- Closes and throttles the bore of a DN150 butterfly valve by turning 90°.
- Datum: where pipe and stem axes cross.
- Rubber seat: crest 148.5 mm in diameter and 12 mm wide, to be squeezed all round.
- Flat rubber pads, 50 mm across, at ±69.5 mm on the stem axis, to be pressed about 1.5 mm.
- At each pad: a PTFE ring, 40 × 26 × 1.5 mm, over an O-ring of 32 mm bore and 2.5 mm cord.
- Stem: 20 mm square with 4 mm corner radii, pushed through from end to end.
- Pipe bore: 146 mm or more, starting 35 mm from the stem axis.
- Shut: 10 bar, or 17.9 kN, for years. Turning: 90 Nm.
- Open: as little obstruction as possible.
- Water and dilute chemicals, 0 to 60 °C; 5,000 a year.

The disc is cast in 316 stainless steel by lost wax, and weighs about 1.7 kg. PVC resists more fluids and costs far less, but it creeps, and the hub is loaded too high for it.

The rim is part of a 151 mm sphere, which squeezes the seat by 1.25 mm a side. The whole disc stays inside that sphere, so it needs only 134 mm of pipe bore. The rim is turned after casting, because a gate mark or parting line there would leak.

A solid disc would be heavy, cool slowly and shrink into pores. Five slots from the back leave ribs from 4 mm thick on a plate 6.8 to 4.5 mm thick. The slots are 22.4 mm wide and up to 22 mm deep, so that the ceramic shell can fill them. At 10 bar the longest ribs bend at about 52 MPa (26.4 × 54² / 2 = 38,500 Nmm on a section modulus of 740 mm³). They run with the flow when the valve is open. Three low ribs stiffen the front.

The hub is 40 mm wide, 37 mm at the back. Its square is cast round a ceramic core, undersize and with draft, then broached to 20.1 mm, parallel over 57 mm. Reliefs in the flats even the wall. The seats of the PTFE rings and O-rings are turned, because a cast skin is too rough to seal.

In PVC the hub would see an estimated 19 to 29 MPa, against a 50-year strength of 25 at 20 °C and only about 6 MPa at 60 °C. That is three to five times too high, and would hold no more than 2 bar at 60 °C (29 × 2 / 10 = 5.8 MPa). Cast 316 yields at about 185 MPa, and doesn't creep at 60 °C. Suppose that the hub alone carried the shut load, as a beam between the stem's bearings 94 mm out. Each half of the load acts 32 mm out, so the hub would bend under 8.95 kN × (94 − 32) mm = 555 Nm. With a second moment of area of 105,000 mm⁴ that makes 555,000 × 20 / 105,000 = 106 MPa, so the disc holds 10 bar.

316 resists water and many dilute chemicals, but not hydrochloric acid or bleach, and warm salt water pits it. For those the same disc must be cast in a nickel alloy of the C-276 kind, which is stronger but much dearer. The lead engineer must therefore name the chemicals before the castings are ordered.

The model, in CadQuery:

```python
"""Disc, cast in 316 stainless steel; its rim and the seats in the hub's ends are turned."""

from math import radians, sqrt, tan
import cadquery as cq

DRAFT, CORE_DRAFT = 1, 0.6
PLAY = 0.2
LEAD_ANGLE, LEAD_L = 20, 2.5  # lead-in for O-rings, ISO 3601-2
DISC_D, HUB_D, HUB_END_D, HUB_END_H, HUB_Z = 151, 40, 44, 8.5, 71
HUB_L = 37  # the hub's width between the slots
FACE_Y, BACK_Y, EDGE_T, RIM_T, RIM_R = 6.5, 22.5, 8, 5, 2  # the plate's two faces at the stem, and its bevelled rim
RIB_PITCH, RIB_REACH, RIB_PEAK, DISC_RIB_T = 26, 68, 16, 4.5
DISC_SLOTS, DISC_SLOT_PITCH, DISC_SLOT_W = 5, 26.4, 22.4  # slots that core the plate from the back and run with the flow, wide enough for the casting's shell
DISC_SLOT_R, DISC_FLOOR = 71.5, 0.3  # their reach, and their floor behind the middle
RELIEF_D, RELIEF_W, RELIEF_R = 25.4, 9.5, 0.8  # each flat of the square bore is relieved between its corners, which evens the hub's wall
THRUST_D = 40
THRUST_T = 1.5
STEM_W = 20
STEM_R = 4
CORED_W, BROACH_W, BROACH_R = 19.5, STEM_W + PLAY / 2, STEM_R + PLAY / 4  # its seat in the disc, as cast and as broached
DISC_RING = (32, 2.5)
GLAND_H, GLAND_W = 0.78, 1.25


def rounded_square(width, radius):
    return cq.Sketch().rect(width, width).vertices().fillet(radius)


def disc_bore():
    """A ceramic core, drafted toward both ends, forms the square with its reliefs and lead-ins; a broach makes a long parallel seat for the stem's corners."""
    half = HUB_Z - THRUST_T
    r, v = RELIEF_D / 2, RELIEF_W / 2
    u = sqrt(r ** 2 - v ** 2)
    relief = (
        cq.Sketch()
        .segment((-u, -v), (u, -v))
        .arc((u, -v), (r, 0), (u, v))
        .segment((u, v), (-u, v))
        .arc((-u, v), (-r, 0), (-u, -v))
        .assemble()
        .vertices()
        .fillet(RELIEF_R)
    )
    reliefs = cq.Workplane("XY").placeSketch(relief).extrude(half, taper=-CORE_DRAFT)
    core = (
        cq.Workplane("XY")
        .placeSketch(rounded_square(CORED_W, STEM_R + (CORED_W - STEM_W) / 2))
        .extrude(half, taper=-CORE_DRAFT)
    )
    seat = rounded_square(BROACH_W, BROACH_R)
    start = half - LEAD_L - 2
    lead = (
        cq.Workplane("XY", origin=(0, 0, start))
        .placeSketch(seat)
        .extrude(half - start, taper=-LEAD_ANGLE)
    )
    broach = cq.Workplane("XY").placeSketch(seat).extrude(half)
    bore = (
        core.union(reliefs)
        .union(reliefs.rotate((0, 0, 0), (0, 0, 1), 90))
        .union(lead)
        .union(broach)
    )
    return bore.union(bore.mirror("XY"))


def disc_rib(reach):
    """A rib that runs out of the hub and falls toward the rim."""
    outline = (
        cq.Workplane("XZ")
        .polyline([(-reach, 0), (reach, 0), (reach, EDGE_T / 2), (0, RIB_PEAK), (-reach, EDGE_T / 2)])
        .close()
        .extrude(DISC_RIB_T, both=True)
    )
    return (
        cq.Workplane("XY")
        .rect(DISC_D, DISC_RIB_T)
        .extrude(HUB_D, taper=DRAFT)
        .intersect(outline)
        .edges()
        .filter(lambda e: e.Center().z > EDGE_T and abs(e.Center().y) > 1)
        .fillet(1)
    )


def disc_rim():
    """The rim, about the y axis: a land that is part of a sphere, between two bevels."""
    apex = (DISC_D + RIM_T) / 2
    r = DISC_D / 2
    # centre of the rounding between land and bevel
    total = apex - sqrt(2) * RIM_R
    u = (total + sqrt(2 * (r - RIM_R) ** 2 - total ** 2)) / 2
    v = total - u
    bevel_u, bevel_v = u + RIM_R / sqrt(2), v + RIM_R / sqrt(2)
    land_u, land_v = u * r / (r - RIM_R), v * r / (r - RIM_R)
    return (
        cq.Workplane("XY")
        .moveTo(0, -HUB_D)
        .lineTo(apex - HUB_D, -HUB_D)
        .lineTo(bevel_u, -bevel_v)
        .tangentArcPoint((land_u, -land_v), relative=False)
        .threePointArc((r, 0), (land_u, land_v))
        .tangentArcPoint((bevel_u, bevel_v), relative=False)
        .lineTo(apex - HUB_D, HUB_D)
        .lineTo(0, HUB_D)
        .close()
        .revolve(360, (0, 0, 0), (0, 1, 0))
    )


bore, cord = DISC_RING
end_r, edge = HUB_END_D / 2, DISC_D / 2 + 1

disc = (
    cq.Workplane("XY")
    .moveTo(edge, EDGE_T / 2)
    .threePointArc((0, BACK_Y), (-edge, EDGE_T / 2))
    .lineTo(-edge, -EDGE_T / 2)
    .lineTo(0, -FACE_Y)
    .lineTo(edge, -EDGE_T / 2)
    .close()
    .extrude(HUB_Z, both=True)
    .intersect(disc_rim())
)

# coring
slots = (
    cq.Sketch()
    .rarray(1, DISC_SLOT_PITCH, 1, DISC_SLOTS)
    .rect(DISC_D, DISC_SLOT_W)
    .reset()
    .circle(DISC_SLOT_R, mode="i")
    .clean()
)
disc = disc.cut(
    cq.Workplane("XZ", origin=(0, BACK_Y, 0))
    .placeSketch(slots)
    .extrude(BACK_Y - DISC_FLOOR, taper=DRAFT)
)

# hub
top = HUB_L / 2 - HUB_D * tan(radians(DRAFT))
hub_sides = (
    cq.Workplane("XY")
    .polyline([
        (-HUB_D, -HUB_D), (HUB_D, -HUB_D), (HUB_D, 0), (HUB_L / 2, 0),
        (top, HUB_D), (-top, HUB_D), (-HUB_L / 2, 0), (-HUB_D, 0),
    ])
    .close()
    .extrude(HUB_Z, both=True)
)
hub = cq.Workplane("XY").circle(HUB_D / 2).extrude(HUB_Z, both=True).intersect(hub_sides)
disc = disc.union(hub)

# its collars are chamfered to slide onto the liner's pads
collar = (
    cq.Workplane("XZ")
    .polyline([
        (0, HUB_Z - HUB_END_H), (HUB_L / 2 - 1, HUB_Z - HUB_END_H), (end_r, HUB_Z - HUB_END_H + 2),
        (end_r, HUB_Z - 1), (end_r - 1, HUB_Z), (0, HUB_Z),
    ])
    .close()
    .revolve(360, (0, 0, 0), (0, 1, 0))
)
disc = disc.union(collar).union(collar.mirror("XY"))

for z in (-RIB_PITCH, 0, RIB_PITCH):
    rib = disc_rib(sqrt(RIB_REACH ** 2 - z ** 2))
    disc = disc.union(rib.rotate((0, 0, 0), (1, 0, 0), 90).translate((0, 0, z)))

# seats of the anti-friction rings and O-rings
seat = (
    cq.Workplane("XZ", origin=(0, 0, HUB_Z - THRUST_T))
    .rect((THRUST_D + PLAY) / 2, THRUST_T, centered=False)
    .revolve(360, (0, 0, 0), (0, 1, 0))
)
gland = (
    cq.Workplane("XZ", origin=(0, 0, HUB_Z - THRUST_T))
    .moveTo((bore + cord) / 2, 0)
    .rect(GLAND_W * cord, 2 * GLAND_H * cord)
    .revolve(360, (0, 0, 0), (0, 1, 0))
)
seat = seat.union(gland)
disc = disc.cut(seat).cut(seat.mirror("XY"))

result = disc.cut(disc_bore())
```
